A solar toy rover needs a right front leg that carries a free-turning wheel and can drop 35° to follow the floor. From its pivot, the wheel's axis is 30.8 mm forward and 9.2 mm down. Distances outward are from the rover's centre plane. The body has a round recess, 13.1 mm across at its floor, which lies at 11.7, and a 4.8 mm split peg whose barbs catch at 15.3. A notch in the recess's wall, open from 11.7 to 14, has stop faces 2.35 mm outside radial lines at 29° and 64° below the horizontal. The wheel's hub runs from 25.5 to 30.6, with a bore of 5.0 to 5.15 mm. A hand on the rover puts 12 N on the wheel, 38 mm out. The child fits leg and wheel without tools. Yearly need: 100,000.

The leg leaves its pivot at 29° down, so its 4.7 mm wide bar lies flat on the upper stop, then runs level to the wheel. A 13 mm ring bears in the recess once the split peg gives a little.

At the edge of the recess's wall, about 21 mm behind the wheel's axis, 12 N gives some 257 N mm. The bar is 5 mm thick with pockets of 0.6 and 0.8 mm, a section modulus of about 17.4 mm³, so this bending makes 15 MPa. The wheel also bears 23.7 mm outboard of the bar's middle: 12 N there gives 284 N mm, which the 29° slope parts into 249 N mm of twist and 138 N mm of sideways bending. That way the modulus is about 12.3 mm³, so the corners see 14.7 + 11.2 = 26 MPa. The twist makes about 18 MPa of shear in the pockets' floors, which with the bending there counts as some 33 MPa, still under the 40 MPa or so at which ABS yields. A 4 mm bar would be too weak: its corners would see 38 MPa, and the twist would bring its pockets' floors to nearly 60 MPa. The bar's outer face lies at 16.8 mm and the bogie beside it starts at 18.3 mm, so there is room. The pockets stay shallow, though the 3.6 mm left between them cools slowly and may sink a little, and the leg must be load-tested.

A 45° crank carries the bar out to a hollow cup 16 mm across. The wheel's 5 mm split peg grows from the cup's floor, where it bears 12 × 18.6 = 223 N mm and needs the same test. Its slit stands upright, so the two halves bend edgeways, with a modulus of about 6.9 mm³ between them, at some 32 MPa. With the slit at 45° they would be too weak: each has only about 1.1 mm³ across the slit, and they would share 223 × sin 45° = 158 N mm that way, which makes over 70 MPa. ABS suits this snap, and injection moulding forms bar, cup and peg in one piece.

CAD program (CadQuery, mm):

```python
"""Leg right. X runs rearward and Y up from the pivot's axis; Z = 0 is the rover's centre plane, and the finished leg lies outward along -Z."""

import math
import cadquery as cq

WALL = 1.2
DRAFT = 1
FINE_DRAFT = 0.6
PLAY = 0.2  # on the diameter of a running peg
END_PLAY = 0.1
LEAD = 0.3
BARB = 0.35
BARB_WIDTH = 2.4
BARB_LENGTH = 1.6
SLIT = 1
STUB, STUB_D, STUB_BORE = (16.3, -9.2), 5, 2.6
GEAR_OUT = 23.1
LEG_OUT, LEG_THICK, LEG_WIDTH, LEG_RING_D, LEG_PEG_D, LEG_CATCH = 11.8, 5, 4.7, 13, 4.8, 15.3
LEG_POCKETS = (0.6, 0.8)  # depth in the inner and the outer face
LEG_ANGLE = 29
LEG_REACH = 30.8
LEG_CRANK = 45
CUP_D, CUP_MOUTH_D, CUP_NOSE_D, CUP_OUT = 16, 8.8, 4.2, (16.4, 25.3)
WHEEL_HUB_LENGTH = 7.5


def sin(angle):
    return math.sin(math.radians(angle))


def cos(angle):
    return math.cos(math.radians(angle))


def tan(angle):
    return math.tan(math.radians(angle))


def polar(radius, angle):
    return (radius * cos(angle), radius * sin(angle))


KNEE = (STUB[1] / tan(LEG_ANGLE), STUB[1])
WHEEL_CATCH = GEAR_OUT + WHEEL_HUB_LENGTH + 2 * END_PLAY


def ball_end(radius, base, top):
    """The arc of a profile that closes a round end with part of a sphere."""
    rise = top - base
    sphere = (radius ** 2 + rise ** 2) / 2 / rise
    return ((radius / 2, top - sphere + math.copysign(math.sqrt(sphere ** 2 - radius ** 2 / 4), rise)), (0, top))


def upright(at=(0, 0)):
    """A workplane for profiles of (radius, height) about a vertical axis."""
    return cq.Workplane("XZ", origin=(at[0], at[1], 0))


def turned(points, at=(0, 0)):
    """Revolves a profile of (radius, height) about the vertical axis."""
    return upright(at).polyline(points).close().revolve(360, (0, 0, 0), (0, 1, 0))


def post(diameter, start, end, at=(0, 0), draft=FINE_DRAFT, chamfer=0):
    """A round post that narrows from start to end."""
    tip, back = diameter / 2 - abs(end - start) * tan(draft), math.copysign(chamfer, end - start)
    nose = [(tip, end - back), (tip - chamfer, end)] if chamfer else [(tip, end)]
    return turned([(0, start), (diameter / 2, start), *nose, (0, end)], at)


def hole(diameter, start, end, at=(0, 0), draft=0, lead=LEAD):
    """The tool for a hole with a lead-in at its start."""
    radius = diameter / 2
    mouth = [(radius + lead, start), (radius, start + math.copysign(lead, end - start))] if lead else [(radius, start)]
    return turned([(0, start), *mouth, (radius - abs(end - start) * tan(draft), end), (0, end)], at)


def barb_window(diameter, catch, back, at):
    """The window under a split peg's barb, which widens toward the back."""

    def section(height):
        grow = (catch - height) * tan(FINE_DRAFT)
        near, far, half = diameter / 2 - 0.15 - grow, diameter / 2 + BARB + 0.4 + grow, BARB_WIDTH / 2 + 0.1 + grow
        corner = math.sqrt(near ** 2 - half ** 2)
        return (
            cq.Workplane("XY", origin=(at[0], at[1], height))
            .moveTo(far, -half)
            .lineTo(far, half)
            .lineTo(corner, half)
            .threePointArc((near, 0), (corner, -half))
            .close()
            .val()
        )

    return cq.Workplane(obj=cq.Solid.makeLoft([section(back), section(catch)], True))


def leg_side_view(inset, height):
    half = LEG_WIDTH / 2 - inset
    mitre = half * tan(LEG_ANGLE / 2)
    points = [polar(half, 90 + LEG_ANGLE), (KNEE[0] - mitre, KNEE[1] + half), (-LEG_REACH, KNEE[1] + half),
              (-LEG_REACH, KNEE[1] - half), (KNEE[0] + mitre, KNEE[1] - half), polar(half, LEG_ANGLE - 90)]
    return cq.Wire.makePolygon([cq.Vector(x, y, height) for x, y in points], close=True)


def leg_bar(inset, back, front, draft=-FINE_DRAFT):
    """A bar that follows the leg down to its knee and out to the cup, between two depths."""
    bend, end = KNEE[0] - LEG_WIDTH / 2 * tan(LEG_ANGLE / 2), CUP_D / 2 - LEG_REACH - 2.5  # ends below the cup's rim
    rise = (bend - end) * tan(LEG_CRANK)
    plan = [(0, back), (bend, back), (end, back + rise), (end, front + rise), (bend, front), (0, front)]
    low, high = LEG_OUT - 0.5, 50
    side = cq.Solid.makeLoft([leg_side_view(inset, low), leg_side_view(inset + (high - low) * tan(draft), high)], True)
    return cq.Workplane("XZ").polyline(plan).close().extrude(20, both=True).intersect(cq.Workplane(obj=side))


face, axle = LEG_OUT + LEG_THICK, (-LEG_REACH, STUB[1])
(mouth, rim), radius = CUP_OUT, CUP_D / 2

# the bar with its pockets
leg = (
    leg_bar(0, LEG_OUT, face)
    .cut(leg_bar(1, face - LEG_POCKETS[1], face + 1))
    .cut(leg_bar(1, LEG_OUT - 0.2, LEG_OUT + LEG_POCKETS[0], FINE_DRAFT))
    .union(leg_bar(0, face - 2, rim).intersect(post(CUP_D + 0.3, mouth, rim, axle)))
)

# the ring at the pivot
leg = (
    leg.union(post(LEG_RING_D, face, LEG_OUT, draft=DRAFT, chamfer=LEAD))
    .cut(turned([(0, face), (LEG_RING_D / 2 - WALL, face), (4.3, face - 1.2), (3.7, face - 1.2),
                 (3.6, LEG_CATCH - END_PLAY), (0, LEG_CATCH - END_PLAY)]))
    .cut(turned([(3.7, LEG_OUT), (5.2, LEG_OUT), (5.1, LEG_OUT + 1.6), (3.8, LEG_OUT + 1.2)]))
    .cut(hole(LEG_PEG_D + PLAY, LEG_OUT, face, draft=FINE_DRAFT))
)

# the cup and its nose
cup = (
    upright(axle)
    .moveTo(0, mouth)
    .lineTo(CUP_MOUTH_D / 2, mouth)
    .threePointArc((6.9, mouth + 3.4), (radius - 0.1, rim - 2.2))
    .lineTo(radius, rim)
    .lineTo(0, rim)
    .close()
    .revolve(360, (0, 0, 0), (0, 1, 0))
)
hollow = (
    upright(axle)
    .moveTo(0, mouth + 3)
    .lineTo(5.2, mouth + 3)
    .threePointArc((6.1, mouth + 4.7), (radius - WALL - 0.1, rim - 2))
    .lineTo(radius - WALL, rim)
    .lineTo(0, rim)
    .close()
    .revolve(360, (0, 0, 0), (0, 1, 0))
)
nose = (
    upright(axle)
    .moveTo(0, mouth + 3)
    .lineTo(CUP_NOSE_D / 2 + 0.05, mouth + 3)
    .lineTo(CUP_NOSE_D / 2, mouth + 0.5)
    .threePointArc(*ball_end(CUP_NOSE_D / 2, mouth + 0.5, mouth - 1.5))
    .close()
    .revolve(360, (0, 0, 0), (0, 1, 0))
)
leg = leg.union(cup).cut(hollow).cut(hole(CUP_MOUTH_D - 1.6, mouth, mouth + 1.8, axle, DRAFT, 0)).union(nose)

# the slit peg with two barbs
catch, tip, split = WHEEL_CATCH, WHEEL_CATCH + BARB_LENGTH, mouth + 3.2
leg = leg.union(post(STUB_D, mouth + 3, tip, axle, chamfer=LEAD))
for turn in (-1, 1):  # a barb has the peg's own curve, so that its corners pass the hole with its middle
    barb = turned([(0, catch), (STUB_D / 2, catch), (STUB_D / 2, catch + 0.4), (STUB_D / 2 - BARB - 0.4, tip), (0, tip)],
                  (axle[0] + turn * BARB, axle[1]))
    width = cq.Workplane("XY", origin=(axle[0] + turn * STUB_D / 2, axle[1], catch - 1)).box(
        STUB_D, BARB_WIDTH, BARB_LENGTH + 2, centered=(True, True, False))
    leg = leg.union(barb.intersect(width))
leg = leg.cut(hole(STUB_BORE, tip, split, axle, FINE_DRAFT, 0))

# upright, so that the peg's halves bear the wheel edgeways
narrow = (SLIT + PLAY) / 2
wide = narrow + (tip - split) * tan(FINE_DRAFT)
leg = leg.cut(
    upright(axle)
    .polyline([(-narrow, split), (narrow, split), (wide, tip), (-wide, tip)])
    .close()
    .extrude((STUB_D + 1) / 2, both=True)
)

window = barb_window(STUB_D, catch, mouth - 0.1, axle)
leg = leg.cut(window).cut(window.rotate((axle[0], axle[1], 0), (axle[0], axle[1], 1), 180))

result = leg.mirror("XY")
```
